500 a year, one for each cold plate. This coolant line serves two separate grooves and has to get from one to the other.

Measured from the plate's near left lower corner, both grooves open at the edge x 480 and turn back at x 52. One joins y 330 to 270, the other y 170.5 to 110.5. Bends are 22.5 mm on the centre line. The floor radius is 5.1 mm, centred at z 14.5, and the line must finish level with the face at z 18.

Between y 270 and 170.5 the plate is taken up by another tube's bend and by threads. Outside, there is room to x 530. The ends at y 330 and 110.5 go into 10 mm compression fittings, each over 15 mm of round tube.

Coolant: 4 L/min at 6 bar, proof 9 bar, over live electronics. Fitters may pull 150 N on an end and lift with 200 N by anything else that stands out.

The way between the grooves is blocked inside the plate, so the tube crosses outside it as a free loop. A joint there could leak onto the electronics; the whole line is therefore one 2.0 m length of soft 10 x 1 mm copper, draw-bent in one plane.

The loop's centre line is at x 515 and its outside at x 520, 10 mm inside the limit. In the grooves the tube is pressed to a D and skimmed level, which leaves a 0.8 mm wall on top. It is round again 6 mm past the edge, and the loop's bends start 6.5 mm after that, so no bend falls in the change of section.

The two ends stand out 26 mm, with 20 mm round for the fittings.

People will lift by the loop. With 200 N at its middle, each leg carries 100 N x 35 mm, or 72 MPa in the lowest fibre at the plate's edge, just over soft copper's yield of about 70; a pull near one bend loads one leg harder. A 150 N pull on an end gives 80 MPa. Either may leave a slight set, and both need a test.

CAD program (FreeCAD, mm):

```python
"""Inner tube."""

import math

import FreeCAD as App
import Part
from FreeCAD import Vector

LENGTH = 480
WIDTH = 425
TUBE_D, BEND_R, STUB = 10, 22.5, 26
LEAD_IN = 0.3  # chamfer for the fitting's ferrule
WALL = 1
CROWN = 3.5  # the finished flat above the tube's axis
CROWN_R = 2  # the pressed corners, one wall thickness inside
SKIM = 0.2  # cut off plate, copper and cured epoxy in one pass
OVERRUN, RUN_OUT = 2, 4  # the flat runs on past the plate's edge, and then back to round
FLAT_X = LENGTH + OVERRUN
PORT_X = LENGTH + STUB
Y2 = 330
Y3 = 270
Y6 = 170.5
Y7 = 110.5
INNER_X = 52
LOOP_X = 515


def turn(x, y_in, y_out):
    """The two corners that lead from one run into the next."""
    return [(x, y_in, BEND_R), (x, y_out, BEND_R)]


def route(turns, end_x):
    """Corners of a centre line that begins and ends at end_x."""
    return [(end_x, turns[0][1], 0), *turns, (end_x, turns[-1][1], 0)]


FAR_TURN, LOOP, NEAR_TURN = turn(INNER_X, Y2, Y3), turn(LOOP_X, Y3, Y6), turn(INNER_X, Y6, Y7)


def rounded_line(corners):
    """Straights and arcs through square corners given as (x, y, radius)."""
    points = [Vector(x, y, 0) for x, y, _ in corners]
    edges = []
    start = points[0]
    for i in range(1, len(corners) - 1):
        corner, radius = points[i], corners[i][2]
        arc_start = corner + (points[i - 1] - corner).normalize() * radius
        arc_end = corner + (points[i + 1] - corner).normalize() * radius
        centre = arc_start + arc_end - corner
        middle = centre + (corner - centre).normalize() * radius
        edges.append(Part.LineSegment(start, arc_start).toShape())
        edges.append(Part.Arc(arc_start, middle, arc_end).toShape())
        start = arc_end
    edges.append(Part.LineSegment(start, points[-1]).toShape())
    return Part.Wire(edges)


def across(x, y):
    """The plane square to a run: its x along Y, its y along Z."""
    return App.Placement(Vector(x, y, 0), App.Rotation(Vector(1, 1, 1), 120)).toMatrix()


def round_section(radius):
    return Part.Wire([Part.makeCircle(radius)])


def pressed_section(inset):
    """The D that the groove and the flat die give the tube, with the girth of the round one."""
    r = TUBE_D / 2 - inset
    height = CROWN + SKIM - inset
    corner_r = CROWN_R - inset
    x, y = r - corner_r, height - corner_r
    d = corner_r * math.sqrt(0.5)
    return Part.Wire([
        Part.LineSegment(Vector(r, 0, 0), Vector(r, y, 0)).toShape(),
        Part.Arc(Vector(r, y, 0), Vector(x + d, y + d, 0), Vector(x, height, 0)).toShape(),
        Part.LineSegment(Vector(x, height, 0), Vector(-x, height, 0)).toShape(),
        Part.Arc(Vector(-x, height, 0), Vector(-x - d, y + d, 0), Vector(-r, y, 0)).toShape(),
        Part.LineSegment(Vector(-r, y, 0), Vector(-r, 0, 0)).toShape(),
        Part.Arc(Vector(-r, 0, 0), Vector(0, -r, 0), Vector(r, 0, 0)).toShape(),
    ])


def tube_body(grooves, loop, inset):
    """A tube's outside, or with the wall as inset its bore. The axis lies in z = 0."""
    radius, round_x = TUBE_D / 2 - inset, FLAT_X + RUN_OUT
    exits = [y for turns in grooves for y in (turns[0][1], turns[-1][1])]
    parts = []

    # Pressed lengths
    for turns in grooves:
        section = pressed_section(inset).transformed(across(FLAT_X, turns[0][1]))
        parts.append(rounded_line(route(turns, FLAT_X)).makePipeShell([section], True, False))

    # Run-outs beyond the plate's edge
    for y in exits:
        pressed = pressed_section(inset).transformed(across(FLAT_X, y))
        rounded = round_section(radius).transformed(across(round_x, y))
        parts.append(Part.makeLoft([pressed, rounded], True, False))

    # Stubs and free loop
    for y in (exits[0], exits[-1]):
        parts.append(Part.makeCylinder(radius, PORT_X - round_x, Vector(round_x, y, 0), Vector(1, 0, 0)))
    section = round_section(radius).transformed(across(round_x, loop[0][1]))
    parts.append(rounded_line(route(loop, round_x)).makePipeShell([section], True, False))

    return parts[0].multiFuse(parts[1:]).removeSplitter()


def port_rims(tube):
    return [
        e for e in tube.Edges
        if isinstance(e.Curve, Part.Circle)
        and abs(e.Curve.Center.x - PORT_X) < 0.01
        and e.Curve.Radius > TUBE_D / 2 - WALL / 2
    ]


grooves = [FAR_TURN, NEAR_TURN]
loop = LOOP

tube = tube_body(grooves, loop, 0).cut(tube_body(grooves, loop, WALL))
tube = tube.makeChamfer(LEAD_IN, port_rims(tube))

# The crown is skimmed with the plate
tube = tube.cut(Part.makeBox(FLAT_X, WIDTH, TUBE_D, Vector(0, 0, CROWN)))

result = tube
Part.show(result)
```
